At the top of the stamp's ash handle the wood is 25 mm thick above a 13.5 mm bore, and it ends in an 11.5 mm flat. The return spring pushes against the end of that bore. It is long and thin, with an inner diameter of 7.7 mm, and between the bore's end and the mouth of the guide tube nothing keeps it straight.

Design one piece that closes the handle's top and guides the spring. Measured down from the flat, the tube's mouth (10.7 mm bore) is at 67.7 mm with the handle up. With the handle fully down, a solid stop in the tube comes to 104 mm. The palm may press on the piece with 200 N. The handle can be drilled to suit. Quantity: 12,000 a year.

One headed pin does both jobs. Its shank is 7 mm thick, 0.7 mm less than the spring's bore, and 75 mm long. It therefore reaches 7.3 mm into the tube even with the handle up, and no length of spring is left free to bow. With the handle down, its tip still stops 29 mm short of the solid stop.

The tip tapers to 4 mm over the last 3 mm, to find its way into the coils at assembly.

It is cold-headed from C10C wire and nickel-plated. The shank is knurled where it sits in the wood, which the program doesn't draw, so that it stays tight as the ash swells and shrinks. It is pressed in with 0.1 mm of interference and holds over the full 25 mm. The rounded head, 10 mm across and 3.8 mm high, sits within the flat. Under 200 N it presses on 40 mm² of end grain with about 5 MPa, which ash bears well.

CAD program (CadQuery, mm):

```python
"""Top button. Its shank runs on through the spring into the guide tube, and keeps the spring straight."""

import cadquery as cq

BUTTON_HEAD = (10, 3.8)
BUTTON_SHANK = (7, 75)
BUTTON_POINT = (4, 3)  # tip and length of the cone that enters the spring

(d, h), (shank, length), (tip, cone) = BUTTON_HEAD, BUTTON_SHANK, BUTTON_POINT

head_profile = (
    cq.Sketch()
    .polygon([(0, 0), (d / 2, 0), (d / 2, 0.5), (d / 5, h), (0, h), (0, 0)])
    .vertices(cq.selectors.NearestToPointSelector((d / 2, 0.5, 0)))
    .fillet(0.5)
    .reset()
    .vertices(cq.selectors.NearestToPointSelector((d / 5, h, 0)))
    .fillet(4)
    .reset()
)
head = cq.Workplane("XZ").placeSketch(head_profile).revolve(360, (0, 0, 0), (0, 1, 0))

pin = (
    cq.Workplane("XZ")
    .polyline([(0, 0), (0, -length), (tip / 2, -length), (shank / 2, cone - length), (shank / 2, 0)])
    .close()
    .revolve(360, (0, 0, 0), (0, 1, 0))
)

result = head.union(pin)
```
